- Lowest carrying surface of a serving robot, and the roof over its electronics.
- Datum: robot axis and top of the plate below; front is −y.
- Fixings: M4 spacers, 50 mm high, at x ±86, y ±225.
- The base shells end 68 mm up, with outer radius 255 mm; this part caps them. Beside the columns the white collar in front and the rear cover behind sweep up from that edge with 55 mm radius, and the rim follows them.
- Column faces, liners 3 mm thick, stand at y −205 (240 mm wide) and y 212 (230 mm wide). Behind them, frame and cables pass within x ±78, beyond y ±218.
- Service lid: 268 × 374 × 3 mm, corners 20 mm, centred at y −1, flush. M4 screws, from its centre: x ±124.5 at y ±50 and ±150; x ±45 at y ±177. Gasket: foam, 5 × 4 mm. The opening must be at least 220 × 320 mm.
- Load 100 N; half a litre spilled must stay out.
- No moving mould cores. 1,500 a year.

A spill decides the form: a basin, its floor 43 mm above the plate and its rim at 72 mm. Half a litre covers the floor by only about 3 mm.

ABS is moulded with 3 mm walls, opening straight up and down. Openings for frame and cables lie behind the column faces, on ledges 14 mm above the floor. A dam in front of each opening rises 2 mm above the rim, so an overfull basin spills outward.

The lid sits in a rebate. Beneath it the gasket lies in a gutter and is squeezed from 4 to 2.6 mm. A lip round the 224 × 326 mm opening holds back what stands there. The threaded inserts are in blind holes outside the gasket, so no screw makes a leak.

Four screws near the ends would leave the wide floor unsupported. Eight hollow feet therefore stand on the plate, four of them 40 mm long and the four under the lid's rebate 35 mm, and ribs stiffen the floor beside the lid.

CAD program (CadQuery, mm):

```python
"""Deck. The fourth carrying surface: a basin whose rim caps the base shells. z = 0 is the ground; the top of the plate below is z = 229."""

import math
import cadquery as cq

BODY_R = 255
WALL = 3
RIB = 1.8
SEAM = 0.3
DRAFT = 0.6  # bosses, ribs and cut edges
SHUT = 3  # lean of the edges along which a mould's halves slide shut
BLEND = WALL / 2  # radius in the corners between walls
COLLAR_Z = 297
FLARE_R = 55
SEAM_Z = 343
RIM_Z = 301
HORN_Z = 335
LEDGE_Z = 286
DECK_Z = 272
DAM_Z, DAM_R = 303, 246  # the dam behind each liner stands higher than the rim
BASIN_R = 242
BASIN_Y = (-194, 200)
FRONT_HALF = 120
FRONT_FACE = 205  # the black side of the front column
COLUMN_EDGE = 221  # where white meets black
COLUMN_DRAFT = 5
COLUMN_ROUND = 14
REAR_HALF = 115
REAR_FACE = 212
CUP_FLOOR = 2.2
PASS = {3: 3.4, 4: 4.5, 5: 5.5, 6: 6.6, 10: 10.5}
DECK_SCREWS = [(s * 86, t * 225) for s in (-1, 1) for t in (-1, 1)]
DECK_FEET = [(s * x, y) for s in (-1, 1) for x, y in ((185, -70), (185, 70), (131, -65), (131, 85))]
DECK_STANDOFF = 50
HATCH, HATCH_WAY, HATCH_Y, HATCH_T = (268, 374, 20), (224, 326, 8), -1, 3  # over the boards: lid and opening, with corner radii
HATCH_SCREWS = [(s * x, HATCH_Y + t * y) for s in (-1, 1) for t in (-1, 1) for x, y in ((124.5, 50), (124.5, 150), (45, 177))]
GASKET_GAP = 2.6
GUTTER_FLOOR = 2.5
UPPER_Z, UPPER_T = 223, 6
SHELF_Z = UPPER_Z + UPPER_T
UPRIGHT = (40, 20)  # 20 x 40 profile, slot 5
UPRIGHT_Y = 228
UPRIGHT_IN = UPRIGHT_Y - UPRIGHT[1] / 2
SIDES = (-1, 1)
SKY = (0, 0, 1)
GROUND = (0, 0, -1)


def cos(degrees):
    return math.cos(math.radians(degrees))


def tan(degrees):
    return math.tan(math.radians(degrees))


def across(y):
    """The plane at y, with x and z as its axes; its normal points to the front."""
    return cq.Workplane("XZ", origin=(0, y, 0))


def peg(at, way, d, length, draft=0):
    """A round body that starts d across at a point and widens by its draft."""
    at, way = cq.Vector(at), cq.Vector(way)
    if draft:
        body = cq.Solid.makeCone(d / 2, d / 2 + length * tan(draft), length, at, way)
    else:
        body = cq.Solid.makeCylinder(d / 2, length, at, way)
    return cq.Workplane(obj=body)


def block(x, y, z):
    """A box between two values of x, y and z."""
    corner = (min(x), min(y), min(z))
    return cq.Workplane("XY", origin=corner).box(abs(x[1] - x[0]), abs(y[1] - y[0]), abs(z[1] - z[0]), centered=False)


def outline(*corners):
    """A flat face through corners (u, v), or (u, v, radius) where one is round."""
    if sum(a[0] * b[1] - b[0] * a[1] for a, b in zip(corners, corners[1:] + corners[:1])) < 0:
        corners = corners[::-1]
    face = cq.Sketch().face(cq.Wire.makePolygon([cq.Vector(c[0], c[1], 0) for c in corners], close=True))
    for u, v, radius in (c for c in corners if len(c) > 2):
        face = face.reset().vertices(cq.NearestToPointSelector((u, v, 0))).fillet(radius)
    return face.reset()


def both_sides(*corners):
    """The same, from the corners of its right half."""
    return outline(*corners, *[(-c[0], *c[1:]) for c in reversed(corners)])


def lies_on(edge, body):
    """Whether an edge runs in the skin of a solid."""
    skin = body.shells().val()
    return all(skin.distance(cq.Vertex.makeVertex(*edge.positionAt(u).toTuple())) < 0.01 for u in (0.3, 0.7))


def cut_blended(body, tool):
    """A body with another cut away, and rounded where the two meet."""
    return body.cut(tool).edges().filter(lambda e: lies_on(e, tool) and lies_on(e, body)).fillet(BLEND)


def cup(seat, way, length, d):
    """The outside of a screw's cup, from the face that it seats with towards its mouth."""
    return peg(seat, way, d + 2 * CUP_FLOOR, length, 1)


def cup_room(seat, way, length, d, hole):
    """The room for the screw's head and shank in that cup."""
    floor = cq.Vector(seat) + cq.Vector(way) * CUP_FLOOR
    return peg(floor, way, d, length, 1).union(peg(seat, way, hole, CUP_FLOOR + 1))


def rib(a, b, root, height):
    """A drafted rib between two points of the plan, hanging from z = root."""
    run = cq.Vector(*b) - cq.Vector(*a)
    tip = RIB / 2 - height * tan(DRAFT)
    plane = cq.Plane((*a, root), cq.Vector(SKY).cross(run), run)
    return cq.Workplane(plane).placeSketch(both_sides((RIB / 2, 1), (tip, -height))).extrude(run.Length)


def flared(half, low, top, lift):
    """Front view of a column's foot: a collar that flares into the column."""
    wide, edge = BODY_R + 10, COLLAR_Z + lift
    return both_sides((wide, low), (wide, edge), (half + lift / 3, edge, FLARE_R), (half + lift / 3, top))


def sideways(face, half=BODY_R + 20):
    """A side view (y, z) drawn right through the robot."""
    return cq.Workplane("YZ", origin=(-half, 0, 0)).placeSketch(face).extrude(2 * half)


def basin(grow=0):
    """The room inside the deck's rim, with a ledge at the foot of each column."""
    top = HORN_Z + 10
    profile = outline((0, DECK_Z - grow), (BASIN_R - 1.5 + grow, DECK_Z - grow, 8 + grow), (BASIN_R + 2 + grow, top), (0, top))
    dish = cq.Workplane("XZ").placeSketch(profile).revolve(360, (0, 0, 0), (0, 1, 0))
    for y in BASIN_Y:
        s = math.copysign(1, y)
        ledge = sideways(
            outline(
                (y + s * (grow - 4), DECK_Z - 10 - grow),
                (y + s * grow, LEDGE_Z - grow, 5 - grow),
                (s * 300, LEDGE_Z - grow),
                (s * 300, DECK_Z - 10 - grow),
            )
        )
        dish = dish.cut(ledge) if grow else cut_blended(dish, ledge)
    return dish


def under_rim(lift):
    """All that lies below the edge of the white collar and of the rear cover, raised by lift."""
    front = across(0).placeSketch(flared(FRONT_HALF, 0, 2 * SEAM_Z, lift)).extrude(BODY_R + 40)
    rear = across(BODY_R + 40).placeSketch(flared(REAR_HALF, 0, 2 * SEAM_Z, lift)).extrude(BODY_R + 40)
    return front.union(rear)


def column_gaps(low=LEDGE_Z, grow=0):
    front, rear = [
        across(y).placeSketch(both_sides((half + SEAM + grow, low), (half + SEAM + grow + 1, HORN_Z + 20))).extrude(100)
        for half, y in ((FRONT_HALF, BASIN_Y[0] - 2), (REAR_HALF, BASIN_Y[1] + 102))
    ]
    return front.union(rear)


def column_half(depth, inset=0):
    return FRONT_HALF + (depth - COLUMN_EDGE) * tan(COLUMN_DRAFT) - inset / cos(COLUMN_DRAFT)


def column_section(inset=0):
    """Across the front column, open towards its white side."""
    far, face = BODY_R + 5, FRONT_FACE + inset
    return both_sides((column_half(far, inset), -far), (column_half(face, inset), -face, COLUMN_ROUND - inset))


def behind_liners(inset, taper):
    """The room that lies so far behind the faces of both liners, from the ledge upward."""
    rear_section = both_sides((REAR_HALF + 0.7 - inset, BODY_R + 5), (REAR_HALF - 0.4 - inset, REAR_FACE + inset, 11 - inset))
    front, rear = [
        cq.Workplane("XY", origin=(0, 0, LEDGE_Z)).placeSketch(plan).extrude(DAM_Z + 1 - LEDGE_Z, taper=taper)
        for plan in (column_section(inset), rear_section)
    ]
    return front.union(rear)


def faceted(reach, low, high):
    """A body of thirty flat sides, which stand so far from the middle at its foot and lean outward."""
    flat = reach + (high - low) * tan(SHUT)
    plane = cq.Plane((0, 0, high), (1, 0, 0), GROUND)
    return cq.Workplane(plane).polygon(30, 2 * flat / cos(180 / 30)).extrude(high - low, taper=SHUT)


def plinths():
    """A floor and two cheeks round the foot of each column, out to the skins."""
    return column_gaps(LEDGE_Z - WALL, WALL).intersect(faceted(DAM_R + RIB, LEDGE_Z - WALL, HORN_Z))


def dams():
    """Each runs behind its liner from cheek to cheek, so that the basin spills over its rim and not into the base."""
    trough = faceted(DAM_R, LEDGE_Z, DAM_Z).cut(behind_liners(WALL + 0.4, DRAFT))
    return (
        plinths()
        .intersect(block((-300, 300), (-300, 300), (LEDGE_Z, DAM_Z)))
        .cut(trough)
        .cut(behind_liners(WALL + 0.4 + RIB, -DRAFT))
    )


def hatch_plan(size, z, grow=0):
    width, length, corner = size
    plan = cq.Sketch().rect(width + 2 * grow, length + 2 * grow).vertices().fillet(corner + grow).reset()
    return cq.Workplane("XY", origin=(0, HATCH_Y, z)).placeSketch(plan)


HATCH_Z = DECK_Z - HATCH_T
GASKET_Z = HATCH_Z - GASKET_GAP


def hatch_rebate():
    """The room for the hatch, and under it a gutter in which the gasket lies."""
    return hatch_plan(HATCH, GASKET_Z, 0.5).extrude(DECK_Z - GASKET_Z, taper=-1)


def at_each(points, body):
    """Copies of a body, moved from the middle to points of the plan."""
    return cq.Workplane("XY").pushPoints(points).eachpoint(lambda place: body.val().moved(place))


deck = peg((0, 0, COLLAR_Z), SKY, 2 * BODY_R, HORN_Z - COLLAR_Z, -1).cut(under_rim(SEAM))
outside = basin(WALL)
deck = deck.union(outside).union(plinths())
deck = (
    deck.edges()
    .filter(lambda e: LEDGE_Z + 1 <= e.positionAt(0.5).z <= HORN_Z - 1 and e.geomType() != "LINE")
    .filter(lambda e: e.Length() > 10 * WALL and lies_on(e, outside))
    .fillet(BLEND)  # under the rim and beside the cheeks
)
deck = deck.intersect(under_rim(RIM_Z - COLLAR_Z).intersect(block((-300, 300), (-300, 300), (0, HORN_Z))))
deck = deck.cut(basin()).cut(column_gaps())
deck = deck.union(dams())
for end in SIDES:  # way for the uprights and cables
    deck = deck.cut(block((-78, 78), (end * (UPRIGHT_IN - 0.7), end * 300), (DECK_Z, LEDGE_Z + 1)))

under = DECK_Z - WALL
for s in SIDES:
    for y in (-35, 40):
        deck = deck.union(rib((s * HATCH[0] / 2, y), (s * 220, y), under, 6))
    deck = deck.union(rib((s * 160, -150), (s * 160, 150), under, 6))
foot = peg((0, 0, SHELF_Z), SKY, 12, under + 1 - SHELF_Z, DRAFT).cut(peg((0, 0, SHELF_Z), SKY, 9.4, under - SHELF_Z, -0.5))
deck = deck.union(at_each(DECK_FEET, foot))

frame_z = GASKET_Z - GUTTER_FLOOR
frame_h = under + 1 - frame_z
deck = deck.union(hatch_plan(HATCH, frame_z, WALL - frame_h * tan(2)).extrude(frame_h, taper=-2))  # frame of the hatch
deck = deck.cut(hatch_rebate())
deck = deck.union(hatch_plan(HATCH_WAY, GASKET_Z, RIB).extrude(GASKET_GAP, taper=2))  # the lip keeps what stands in the gutter off the boards
for way, length in ((SKY, GASKET_GAP), (GROUND, 12 - GASKET_GAP)):
    deck = deck.union(at_each(HATCH_SCREWS, peg((0, 0, GASKET_Z), way, 9.5, length, -DRAFT)))
for d, depth in ((5, 8), (PASS[4], 10)):  # for the inserts: blind, and outside the gasket
    deck = deck.cut(at_each(HATCH_SCREWS, peg((0, 0, HATCH_Z), GROUND, d, depth)))
deck = deck.cut(hatch_plan(HATCH_WAY, SHELF_Z).extrude(DECK_Z - SHELF_Z))

for x, y in DECK_SCREWS:
    seat = (x, y, SHELF_Z + DECK_STANDOFF)
    deck = deck.union(cup(seat, SKY, LEDGE_Z - 1 - seat[2], 8.5))
    deck = deck.cut(cup_room(seat, SKY, 10, 8.5, PASS[4]))

result = deck
```
